Two of these on each processor cooler, 6,000 a year, lead coolant from a horizontal port to a rising hose of 5.5 to 6 mm bore, and must turn in the port by at least 45° outward. Measured along the port's axis from its mouth, the socket is 11 mm wide to a depth of 8.7 mm, after a lead-in that narrows from 12.6 mm over the first 1.7 mm, and 8.2 mm wide to 11.5 mm; two O-rings, 8 x 2 mm, seal in the wider part. Outside, a fixed 2.5 mm fork with a 10.35 mm gap begins 1.7 mm from the mouth and must hold the part in, and the cooler's wall ends at 8.3 mm. A screw head, 8.9 mm across, stands 20.5 mm out and 10.5 mm to the side, its top 1.7 mm below the axis. Pressure is 1 bar, 2 bar in test.

The part must seal while it turns, so the rings sit on a plain 8 mm spigot: (11 - 8) / 2 = 1.5 mm for a 2 mm cord, 25% squeeze. The rings lie between the stem's shoulder and the socket's step, so no grooves are needed. One sleeve-shaped slide can then form the whole seat, and no mould seam crosses it. A 10.8 mm journal guides the stem.

A 14.5 mm collar, 1.5 mm thick, lies between mouth and fork with 0.1 mm of play on each side. At 2 bar it takes 0.2 x 95 = 19 N plus the hose's pull.

The knee is 17.5 mm out, clear of the wall. Three 7 mm barbs stretch the hose, and a 5.4 mm nose leads it on. PPS-GF40 withstands the warm coolant. The bores taper so that both cores draw; the wall at the barbs' necks is about 0.8 mm, the weak spot under a side pull.

The part in FreeCAD (millimetres):

```python
"""Hose elbow. Its origin is at the knee; the stem points to -y and the barbs up."""

import math

import FreeCAD as App
import Part
from FreeCAD import Vector

CORE_DRAFT = 0.6
ROOT_R = 0.8
ELBOW_Y = 50
BARB_TOP = 37.9
BARB_D, NECK_D, NOSE_D, BORE_D, NOSE_L, BARB_PITCH, BARBS = 7, 6, 5.4, 4.4, 3.2, 4.3, 3
HOSE_STOP_Z, PORT_Z, MOUTH_Y = 24, 17, 32.5
STEM_D, STEM_BORE, STOP_D, STOP_T, END_PLAY = 9.75, 4.8, 14.5, 1.5, 0.1
SOCKET_D = 11
SPIGOT_D = 8
SWIVEL_PLAY = 0.2
JOURNAL_L = 3.5
STEM_L = 11
FORK_PLAY = 0.3
RISE, REACH = BARB_TOP - PORT_Z, ELBOW_Y - MOUTH_Y + STEM_L


def elbow_bores():
    """The tapered bores of barb and stem, which meet in the knee."""
    draft = math.tan(math.radians(CORE_DRAFT))
    depth = REACH + BORE_D / 2
    barb = Part.makeCone(
        BORE_D / 2, BORE_D / 2 - RISE * draft, RISE,
        Vector(0, 0, RISE), Vector(0, 0, -1),
    )
    stem = Part.makeCone(
        STEM_BORE / 2, STEM_BORE / 2 - depth * draft, depth,
        Vector(0, -REACH, 0), Vector(0, 1, 0),
    )
    return [barb, stem]


def fillet_ring(solid, corner, radius):
    """Fillet the round edge that starts at a corner of the revolved profile."""
    edges = [
        e for e in solid.Edges
        if len(e.Vertexes) == 1 and e.Vertexes[0].Point.isEqual(corner, 1e-5)
    ]
    return solid.makeFillet(radius, edges)


stop, mouth = HOSE_STOP_Z - PORT_Z, ELBOW_Y - MOUTH_Y
ridges = [RISE - NOSE_L - i * BARB_PITCH for i in range(BARBS)]
barbs = [point for z in ridges for point in ((BARB_D / 2, z), (NECK_D / 2, z - 0.8))]
section = Part.makePolygon([
    Vector(x, 0, z) for x, z in [
        (0, 0), (0, RISE), (NOSE_D / 2, RISE), *barbs, (NECK_D / 2, stop),
        (STEM_D / 2, stop - 0.2), (STEM_D / 2, 0), (0, 0),
    ]
])
barb_body = Part.Face(section).revolve(Vector(0, 0, 0), Vector(0, 0, 1), 360)
barb_body = fillet_ring(barb_body, Vector(NECK_D / 2, 0, stop), ROOT_R)

# stop collar, journal and the spigot that carries the rings
collar = END_PLAY + STOP_T - mouth
journal_r = (SOCKET_D - SWIVEL_PLAY) / 2
stem = Part.makePolygon([
    Vector(0, 0, 0),
    Vector(STEM_D / 2, 0, 0),
    Vector(STEM_D / 2, collar, 0),
    Vector(STOP_D / 2, collar, 0),
    Vector(STOP_D / 2, collar - STOP_T, 0),
    Vector(journal_r, collar - STOP_T, 0),
    Vector(journal_r, -mouth - JOURNAL_L, 0),
    Vector(SPIGOT_D / 2, -mouth - JOURNAL_L, 0),
    Vector(SPIGOT_D / 2, -REACH + 0.5, 0),
    Vector(SPIGOT_D / 2 - 0.5, -REACH, 0),
    Vector(0, -REACH, 0),
    Vector(0, 0, 0),
])
stem_body = Part.Face(stem).revolve(Vector(0, 0, 0), Vector(0, 1, 0), 360)
stem_body = fillet_ring(stem_body, Vector(SPIGOT_D / 2, -mouth - JOURNAL_L, 0), ROOT_R / 2)
stem_body = fillet_ring(stem_body, Vector(STEM_D / 2, collar, 0), FORK_PLAY)

knee = Part.makeSphere(STEM_D / 2).rotated(Vector(0, 0, 0), Vector(0, 1, 0), 90)
elbow = knee.fuse(barb_body).fuse(stem_body).removeSplitter()
for bore in elbow_bores():
    elbow = elbow.cut(bore)

result = elbow
Part.show(result)
```
